This nut closes an ER25 spring collet in a tool holder's nose and pulls it out again on release. Depths are measured from the nut's front face.

- Holder nose: M32 x 1.5 male thread. Its end face lies 11.7 mm deep with the collet at nominal size and 7.2 mm deep when the collet is fully closed.
- Collet: 30° front cone; head 26 across, which can spring in by 1 mm; behind it a groove 22 across and 3.1 wide. The groove's front wall lies 5.0 mm deep with the collet open, 4.1 mm closed.
- Cutter shanks up to 16 mm pass through the front.
- Wrench: six slots round a 42 mm outside, 6.4 wide and 2.8 deep, open to the front.
- Torque 104 N m, giving 20 kN along the axis.
- Up to 15,000 rpm, in coolant.
- The collet must clip in by hand and stay in the nut.
- 2,000 a year.

Pulling the collet needs a lip in its groove, but the head only springs in by 1 mm. A concentric lip deep enough to hold could never be passed. So the lip's bore is 25.5 mm and stands 1.35 mm off centre: the head closes by 0.5 mm to enter, then hangs 1.6 mm behind the high side. The lip is 1.2 mm thick and clears the groove's walls with the collet open or closed.

The nut is turned from 42CrMo4 and hardened, and its 30° cone is ground; a recess behind the cone gives the wheel room. A relief ends the thread, and about 2 mm of wall remains between it and the slot floors. The section there is some 450 mm², so 20 kN gives 44 MPa.

At 15,000 rpm the off-centre lip matters. A 2.5 mm hole, 9 mm deep in the back between two slots, balances it.

CAD program (CadQuery, mm):

```python
"""Nut."""

from math import radians, tan
import cadquery as cq

EDGE = 0.6
THREAD_D = 32
NUT_D, NUT_L, NUT_FACE_D, NUT_FRONT_ANGLE, NUT_EDGE_R = 42, 20.5, 32.4, 30, 1
NUT_BORE, NUT_LAND, NUT_CONE_ANGLE, NUT_CONE_L = 20.6, 0.3, 30, 4.4
LIP_FRONT, LIP_BACK = 5.5, 6.7  # clears the collet's groove, 22 x 3.1, by 0.5 each side, open or closed
LIP_D, LIP_OFFSET, LIP_LEAD_IN, RECESS_D = 25.5, 1.35, 0.4, 28.4  # the collet's head of 26 springs through
TRIM_D, TRIM_DEPTH, TRIM_RADIUS = 2.5, 9, 18.5  # hole that balances the lip
UNDERCUT_D, UNDERCUT_W, UNDERCUT_R = 32.5, 2.5, 0.6
NOTCHES, NOTCH_W, NOTCH_R, NOTCH_FLOOR, NOTCH_L, NOTCH_RAMP = 6, 6.4, 3, 18.2, 14.8, 45
NUT_FRONT_L = (NUT_D - NUT_FACE_D) / 2 * tan(radians(NUT_FRONT_ANGLE))
NUT_CONE_D = NUT_BORE + 2 * (NUT_CONE_L - NUT_LAND) * tan(radians(NUT_CONE_ANGLE))
NUT_THREAD_END = -LIP_BACK - UNDERCUT_W - (UNDERCUT_D - THREAD_D) / 2


def corner(d, z):
    """Selects the corner of a half section at the given diameter and z."""
    return cq.selectors.NearestToPointSelector((d / 2, z, 0))


# Outside, thread, undercut, lip, recess and pressure cone
section = (
    cq.Sketch()
    .polygon([(d / 2, z) for d, z in [
        (NUT_BORE, 0), (NUT_BORE, -NUT_LAND), (NUT_CONE_D, -NUT_CONE_L), (RECESS_D, -NUT_CONE_L),
        (RECESS_D, -LIP_FRONT), (0, -LIP_FRONT), (0, -LIP_BACK), (UNDERCUT_D, -LIP_BACK),
        (UNDERCUT_D, -LIP_BACK - UNDERCUT_W), (THREAD_D, NUT_THREAD_END), (THREAD_D, -NUT_L), (NUT_D, -NUT_L),
        (NUT_D, -NUT_FRONT_L), (NUT_FACE_D, 0), (NUT_BORE, 0),
    ]])
    .vertices(">X").fillet(NUT_EDGE_R).reset()
    .vertices(corner(UNDERCUT_D, -LIP_BACK)).fillet(UNDERCUT_R).reset()
    .vertices(corner(THREAD_D, -NUT_L)).chamfer(EDGE).reset()
)
nut = cq.Workplane("XZ").placeSketch(section).revolve(360, (0, 0, 0), (0, 1, 0))

# The off-centre bore leaves the lip: its chamfer leads the collet in, its square front draws it out
lip_bore = (
    cq.Workplane("XY", origin=(0, LIP_OFFSET, -LIP_BACK))
    .circle(LIP_D / 2)
    .extrude(LIP_BACK - LIP_FRONT)
)
nut = (
    nut.cut(lip_bore)
    .edges(cq.selectors.NearestToPointSelector((0, LIP_OFFSET, -LIP_BACK)))
    .chamfer(LIP_LEAD_IN)
)
trim_hole = cq.Workplane("XY", origin=(0, -TRIM_RADIUS, -NUT_L)).circle(TRIM_D / 2).extrude(TRIM_DEPTH)
nut = nut.cut(trim_hole)

# Wrench slots, which ramp out toward the back
outline = (
    cq.Workplane("YZ", origin=(NOTCH_FLOOR, 0, 0))
    .rect(NOTCH_W - 2 * NOTCH_R, 2 * NOTCH_L - 2 * NOTCH_R)
    .offset2D(NOTCH_R)
    .val()
)
ramp = cq.Vector(tan(radians(NOTCH_RAMP)), 0, -1) * (NUT_D / 4)
notch = cq.Workplane(obj=cq.Solid.extrudeLinear(outline, [], ramp))
for i in range(NOTCHES):
    nut = nut.cut(notch.rotate((0, 0, 0), (0, 0, 1), i * 360 / NOTCHES))

result = nut
```
